Behind a gantry's beam, a drag chain brings power and water to the moving carriage. I need the length of trough that the chain's loop rolls over; a second trough continues it from one end, and that joint is the datum.

The chain is 290 mm wide and 64 mm high, and its upper run lies on the lower one. At the end of travel the loop reaches 2,456 mm from the joint. The chain's fixed bracket stands 70 mm from the joint on four M6 screws, 64 mm apart along the trough and 200 mm across. Allow 15 kg/m for the filled chain.

Flat steel arms, 335 mm long, carry the trough from below at 0, 950 and 1,900 mm; it will be welded to them. Fitters lay cables in it by hand. Five a year, indoors, in dust and some spray.

A plain channel does the job, so it is laser-cut from 3 mm mild steel and folded with two bends; no tooling is needed for five a year. Mild steel folds and welds easily, and the channel is painted together with the beam.

It is 2,480 mm long, 24 mm more than the loop's furthest point. Inside it is 317 mm wide, which leaves about 13 mm on each side of the chain. The sides stand 130 mm high, 127 mm of it inside. That is almost the full height of two runs of chain, 128 mm, so the upper one can't slip off sideways. The same sides stiffen the floor between the arms and over the 580 mm that overhangs the last one.

The only holes are four of 6.6 mm for the chain's bracket; nuts go underneath, as a 3 mm floor is too thin for a good M6 thread. All outer edges are broken 0.3 mm for hands and cable jackets.

The part in FreeCAD (millimetres):

```python
"""Chain tray. Its origin lies at mid-length, on the floor's underside; the joint is the end at y = -1240.

TROUGH_JOINT and CHAIN_FIXED_X are measured along the beam, from the beam's middle.
"""

import math

import FreeCAD as App
import Part
from FreeCAD import Vector

EDGE_BREAK = 0.3  # of the cut edges of plates and trays that a hand or a cable meets
CLEARANCE = {3: 3.4, 4: 4.5, 5: 5.5, 6: 6.6, 8: 9, 10: 11, 12: 13.5, 16: 17.5, 20: 22}
SHEET = 3.04


def corners(width, height):
    return [(x * width / 2, y * height / 2) for x, y in ((1, 1), (-1, 1), (-1, -1), (1, -1))]


CHAIN_END_SCREWS = corners(64, 200)
CHAIN_FIXED_X = 770
TROUGH_LENGTH = 2480
TROUGH_JOINT = 700
TROUGH_SIDE = 130
TRAY_WIDTH = 320


def bend_radius(thickness):
    return round(1.3 * thickness)


def channel(side, length):
    """A length of trough or tray; its y runs along the beam."""
    half = TRAY_WIDTH / 2
    inner = bend_radius(SHEET)
    outer = inner + SHEET
    y = -length / 2
    # both radii of a bend share one centre
    cx = half + SHEET / 2 - outer
    cz = outer

    def bend(sign, radius):
        d = radius * math.sqrt(0.5)
        return Part.Arc(
            Vector(sign * (cx + radius), y, cz),
            Vector(sign * (cx + d), y, cz - d),
            Vector(sign * cx, y, cz - radius),
        ).toShape()

    edges = []
    for radius in (outer, inner):
        edges.append(Part.makeLine(Vector(-cx, y, cz - radius), Vector(cx, y, cz - radius)))
        for sign in (-1, 1):
            x = sign * (cx + radius)
            edges.append(bend(sign, radius))
            edges.append(Part.makeLine(Vector(x, y, cz), Vector(x, y, side)))
    for sign in (-1, 1):
        edges.append(Part.makeLine(Vector(sign * (cx + inner), y, side), Vector(sign * (cx + outer), y, side)))

    profile = Part.Face(Part.Wire(Part.sortEdges(edges)[0]))
    return profile.extrude(Vector(0, length, 0))


CHAIN_TRAY_X = TROUGH_JOINT + TROUGH_LENGTH / 2
FIXED_SEAT_Y = CHAIN_FIXED_X - CHAIN_TRAY_X

part = channel(TROUGH_SIDE, TROUGH_LENGTH)

# the outlines of both ends, and the long edges of the lips
broken = [
    e for e in part.Edges
    if abs(abs(e.CenterOfMass.y) - TROUGH_LENGTH / 2) < 1e-4 or abs(e.CenterOfMass.z - TROUGH_SIDE) < 1e-4
]
part = part.makeChamfer(EDGE_BREAK, broken)

# the screw pattern's length runs along the beam
holes = [
    Part.makeCylinder(CLEARANCE[6] / 2, SHEET + 2, Vector(-y, FIXED_SEAT_Y + x, -1))
    for x, y in CHAIN_END_SCREWS
]
result = part.cut(holes)
Part.show(result)
```
